- Keeps three swinging blades on a mower's disc, and lets the owner change them by hand. Release must take two deliberate actions at once.
- Datum: disc axis; z = 0 at the disc's underside, up positive.
- Pins at radius 112, at 0°, 120° and 240°: 6 mm down to z −2, a 4 mm neck to z −4.9, then a 6 mm head to z −6.9.
- Blades are 0.76 thick with a 6.3 bore, and ride on the 6 mm part just above z −2. They must swing freely. The disc's bosses above them end at z −0.7.
- The disc is 3.2 thick and 123 in radius, with windows at 60°, 180° and 300° that reach in to radius 93.5. Each has a square notch 6.3 wide with its outer face at radius 100.4. At 10° before it is a way in that reaches radius 101.7. Between them a ramp falls to radius 97.8.
- 2,400 rpm, both directions. The disc is PA6-GF30 and swells when wet.
- Stones, sap, gloved hands. 40,000 a year.

One ring locks all three blades with a turn of 10°. It is 2.5 mm thick and reaches from radius 95 to 122. Each keyhole passes the 6 mm pin head at one end and narrows to 4.6 mm at the other, so the turned ring hangs on the heads. Small pads round the pins stand 0.4 mm proud and carry the blades, which otherwise stay clear of the ring.

Two latches on the inner rim stop it from turning back. Each is a lever 5 mm wide and about 41 mm long. Its tooth rises through a window, drops into the square notch and hooks over the disc by a 0.8 mm barb. Both must be pressed inward by 2.5 mm, a strain of 1.5 × 5 × 2.5 / 41² = 1.1%. Spinning throws them outward, deeper into the notches.

A recess beside each tooth lets a gloved thumb press it. Each lever lies flush with the ring's underside, and a round thumb tip 20 mm across sinks only 10 − √(10² − 2.25²) = 0.3 mm into a slit 4.5 mm wide. So the slit opens beside each tooth into a recess 20 mm long and 15 mm wide, out to radius 115. The tooth takes 0.3 mm of that width; in the other 14.7 mm the tip sinks 10 − √(10² − 7.35²) = 3.2 mm, past the lever's whole thickness, and bears on the tooth. Outside the recess the rim is still nearly 7 mm wide.

At 300° a third, shorter slit with a recess 17.2 mm long, but no tooth, restores the balance. The ring is moulded in PA6-GF30 like the disc, so both swell alike and the latches keep their fit.

The model, in build123d:

```python
"""Clamp ring. Keyholes turn under the pins' heads and trap the blades. Two latches on the inner rim rise through the disc and hook over it.
Two thumbs must press both inward; spinning throws them deeper into their notches.
The disc's underside, the brief's z = 0, lies at z = 42 here."""

import math
from build123d import *

DRAFT = 1
SHUT_OFF = 8  # lean of the edges along which the parting steps up or down
CUT_Z = 40
BLADES = 3
PIN_R = 112
PIN_D = 6
DISC_R = 123
RING_Z = (37.1, 39.6)
RING_TURN = 10


def slope(degrees):
    return math.tan(math.radians(degrees))


def polar(r, degrees, at=(0, 0)):
    return at[0] + r * math.cos(math.radians(degrees)), at[1] + r * math.sin(math.radians(degrees))


def outline(corners, grow=0, at=Plane.XY):
    """A face from (u, v) or (u, v, radius) corners, offset outward by grow."""
    points = [Vector(c[0], c[1]) for c in corners]
    hand = math.copysign(1, sum(a.cross(b).Z for a, b in zip(points, points[1:] + points[:1])))
    runs = []
    for k, corner in enumerate(corners):
        before, after = (points[k] - points[k - 1]).normalized(), (points[(k + 1) % len(points)] - points[k]).normalized()
        n1, n2 = (Vector(t.Y, -t.X) * hand for t in (before, after))
        tip = points[k] + (n1 + n2) * (grow / (1 + n1.dot(n2)))
        turn = math.atan2(before.cross(after).Z, before.dot(after))
        radius = corner[2] if len(corner) > 2 else 0
        if radius:
            radius = max(radius + math.copysign(1, turn * hand) * grow, 0.3)
            reach, inward = radius * math.tan(abs(turn) / 2), (after - before).normalized()
            runs.append((tip - before * reach, tip + inward * radius * (1 / math.cos(turn / 2) - 1), tip + after * reach))
        else:
            runs.append((tip,))
    edges = []
    for run, following in zip(runs, runs[1:] + runs[:1]):
        run, start = [at.from_local_coords(p) for p in run], at.from_local_coords(following[0])
        edges += [Edge.make_three_point_arc(*run)] * (len(run) == 3) if len(run) == 3 else []
        edges.append(Edge.make_line(run[-1], start))
    return Face(Wire(edges))


def prism(corners, z0, z1, draft=0, grow=0, at=Plane.XY, true_at=None):
    """The outline from z0 to z1. It has its size at true_at (or z0), and shrinks upward by the draft."""
    level = z0 if true_at is None else true_at
    low, high = (outline(corners, grow - (z - level) * slope(draft), at.offset(z)) for z in (z0, z1))
    return Solid.make_loft([low.outer_wire(), high.outer_wire()], ruled=True) if draft else Solid.extrude(low, at.z_dir * (z1 - z0))


def oblong(x, y, long, wide, r=0):
    return [(x + a * long / 2, y + b * wide / 2, r) for a, b in ((-1, -1), (1, -1), (1, 1), (-1, 1))]


def post(x, y, z0, z1, d, draft=0):
    """A round column that is d across at z0, and swells toward z1 by the draft."""
    far, base = d + 2 * abs(z1 - z0) * slope(draft), Plane((x, y, z0), (1, 0, 0), (0, 0, math.copysign(1, z1 - z0)))
    return Solid.make_cone(d / 2, far / 2, abs(z1 - z0), base) if draft else Solid.make_cylinder(d / 2, abs(z1 - z0), base)


def section(points):
    """A half section (r, z) or (r, z, radius) to revolve about z."""
    return outline(points, at=Plane.XZ)


def across(corners, half=300, grow=0):
    """A side outline (x, z) drawn through the whole width."""
    return prism(corners, -half, half, grow=grow, at=Plane.XZ)


def sector(points, middle, half):
    return Solid.revolve(section(points), 2 * half, Axis.Z).rotate(Axis.Z, middle - half)


BLADE_ANGLES = [360 / BLADES * k for k in range(BLADES)]
NECK_R = 2
DISC_Z = CUT_Z + 2
DISC_T = 3.2
RING_R, LATCHES = (95, DISC_R - 1), (60, 180)
LEVER, LEVER_SLIT = (5, 24), 4.5  # width, degrees long
THUMB_R, THUMB = 115, (20, 17.2)  # thumb recess: its outer edge; its length beside a tooth, and at the third window
TOOTH = (3.5, 6)
TOOTH_R = RING_R[0] + LEVER[0] + 0.3
BARB = 0.8
BARB_Z = DISC_Z + DISC_T + 0.3


def latch_post(side):
    """A side outline (r, z) as wide as the latch's tooth."""
    return across(side, 10) & prism(oblong(TOOTH_R, 0, 20, TOOTH[1]), RING_Z[0], BARB_Z + 5, SHUT_OFF / 2, true_at=DISC_Z)


(low, high), (inner, outer), half = RING_Z, RING_R, NECK_R + 0.3
lean, lever, back = (high + 1 - low) * slope(DRAFT), inner + LEVER[0], TOOTH_R - TOOTH[0]
arc = lambda r0, r1, a0, a1, z=low: sector([(r0, z), (r1, z), (r1 + lean, high + 1), (r0 - lean, high + 1)], (a0 + a1) / 2, (a1 - a0) / 2)
recess = lambda a, length: prism(oblong((lever + 1 + THUMB_R) / 2, 0, THUMB_R - lever - 1, length, 2.5), low, high + 1, -DRAFT).rotate(Axis.Z, a)
slit = lambda a0, a1: [arc(lever, lever + LEVER_SLIT, a0, a1), post(*polar(lever + LEVER_SLIT / 2, a0), low, high + 1, LEVER_SLIT + 0.2, DRAFT)]
tooth = latch_post([(back, low), (TOOTH_R, low), (TOOTH_R + 0.1, BARB_Z), (TOOTH_R + BARB, BARB_Z), (TOOTH_R + BARB - 0.05, BARB_Z + 1), (TOOTH_R - 0.8, BARB_Z + 2.5), (back + 0.2, BARB_Z + 2.5)])
with BuildPart() as ring:
    revolve(section([(inner, low), (outer, low), (outer - 0.05, high), (inner + 0.05, high)]), Axis.Z)
    for a in BLADE_ANGLES:
        # a sloped pad carries the blade; it is cut back round the pin, whose neck has 0.4 of play
        add(post(*polar(PIN_R, a), CUT_Z, high, 12, 65))
        add(arc(PIN_R - half, PIN_R + half, a, a + RING_TURN), mode=Mode.SUBTRACT)
        add([post(*polar(PIN_R, a), low, high + 1, 2 * half + 0.2, DRAFT), post(*polar(PIN_R, a + RING_TURN), low, high + 1, PIN_D + 0.8, DRAFT)], mode=Mode.SUBTRACT)
        add([arc(PIN_R - PIN_D / 2 - 0.3, PIN_R + PIN_D / 2 + 0.3, a, a + 5, high), post(*polar(PIN_R, a), high, high + 1, PIN_D + 0.9, DRAFT)], mode=Mode.SUBTRACT)
    for a in LATCHES:
        # the slit opens into a recess, where a gloved thumb reaches the tooth
        add([*slit(a - LEVER[1], a + 3), arc(inner - 1, lever + LEVER_SLIT, a + 2.5, a + 4), recess(a, THUMB[0])], mode=Mode.SUBTRACT)
        add(tooth.rotate(Axis.Z, a))
    # a shorter slit and recess at the third window keep the ring in balance
    third = 2 * LATCHES[1] - LATCHES[0]
    add([*slit(third - LEVER[1] + 1, third - 2), recess(third, THUMB[1])], mode=Mode.SUBTRACT)

result = ring.part
```
